- Holds the fixed pivot of a folding cable arm, which leads wires and tubes into an instrument's drawer.
- Datum: the pivot's centre, on the face where its washer lies. The arm swings in a horizontal plane above that face.
- A vertical sheet wall, 1.5 mm thick, stands 29 mm behind the pivot. It has two 4.1 mm holes, 3 mm left and 37 mm right of the pivot and 18 mm above the face.
- The pivot is a shoulder screw with an M3 thread 5 mm long.
- A 10.2 mm bundle is tied down 37 mm to the right of the pivot. The push-in tie needs a 4.8 mm hole.
- Arm and lines weigh about 0.3 kg, centred at worst 90 mm to one side; the arm's elbow is 170 mm out.
- Dry indoor air; a drip is possible. 300 a year.

A plain angle does this job: one leg on the wall, one leg under the pivot. It is 1.5 mm 5052-H32 sheet, laser-cut with a single bend, and two rivets hold it to the wall.

The overhung arm twists the shelf more than it bends it. It folds to the left, and the pivot lies 17 mm left of the shelf's middle, so 3 N at 107 mm is 0.32 N m. At 64 mm width the twist over the 29 mm to the wall is 320 × 29 / (26 000 × 72) = 0.005 rad, which lets the elbow, 187 mm from the middle, sink by 0.9 mm. That is acceptable, so no gusset is needed.

The width also takes in both the pivot and the tie, 37 mm apart. Sheet this thin holds too little thread for the shoulder screw, so its hole is 4.2 mm, for a pressed-in M3 nut. The upright leg is 29.5 mm high and puts the rivets 18 mm above the shelf, where a tool reaches them from the front.

The model, in FreeCAD:

```python
"""Link shelf. The pivot's centre, on the face under its washer, is at (-15, 66, 158); x runs right, y back and z up."""

import math

import FreeCAD as App
import Part
from FreeCAD import Vector

UP = Vector(0, 0, 1)
RIGHT = Vector(1, 0, 0)
FRONT = Vector(0, -1, 0)

CLINCH = {3: 4.2, 4: 5.4}
RIVET_HOLE = 4.1
TIE_HOLE = 4.8
SHEET = 1.5
PARTITION_Y = 95
CABLE_ARM_X, WALL_PIVOT_Y, SHELF_Z = -15, 66, 158
END_TIE = 37
WALL_PIVOT = Vector(CABLE_ARM_X, WALL_PIVOT_Y, SHELF_Z)
ARM_TIES = [WALL_PIVOT + Vector(END_TIE, 0, 0)]
SHELF_X = (-30, 34)
SHELF_LEG = 28
SHELF_RIVETS = [Vector(x, PARTITION_Y - SHEET, SHELF_Z + 18) for x in (-18, 22)]


def strip(front, back, bottom, top, t):
    """The section of a sheet bent square, at the shelf's left end: the outer skin runs back along the bottom, then up."""
    y, z = back - 2 * t, bottom + 2 * t  # the bend's centre

    def at(v, w):
        return Vector(SHELF_X[0], v, w)

    def bend(radius):
        k = radius * math.sqrt(0.5)
        return Part.Arc(at(y, z - radius), at(y + k, z - k), at(y + radius, z)).toShape()

    return Part.Face(Part.Wire([
        Part.makeLine(at(front, bottom), at(y, bottom)),
        bend(2 * t),
        Part.makeLine(at(back, z), at(back, top)),
        Part.makeLine(at(back, top), at(back - t, top)),
        Part.makeLine(at(back - t, top), at(back - t, z)),
        bend(t),
        Part.makeLine(at(y, bottom + t), at(front, bottom + t)),
        Part.makeLine(at(front, bottom + t), at(front, bottom)),
    ]))


def drill(shape, places, way, d, depth):
    """Drills holes at places on a face; way looks out of the face."""
    for p in places:
        shape = shape.cut(Part.makeCylinder(d / 2, depth, p - way * depth, way))
    return shape


section = strip(WALL_PIVOT_Y - 12, PARTITION_Y, SHELF_Z - SHEET, SHELF_Z + SHELF_LEG, SHEET)
shelf = section.extrude(RIGHT * (SHELF_X[1] - SHELF_X[0]))
shelf = drill(shelf, SHELF_RIVETS, FRONT, RIVET_HOLE, SHEET)
shelf = drill(shelf, [WALL_PIVOT], UP, CLINCH[3], SHEET)
shelf = drill(shelf, ARM_TIES, UP, TIE_HOLE, SHEET)

result = shelf
Part.show(result)
```
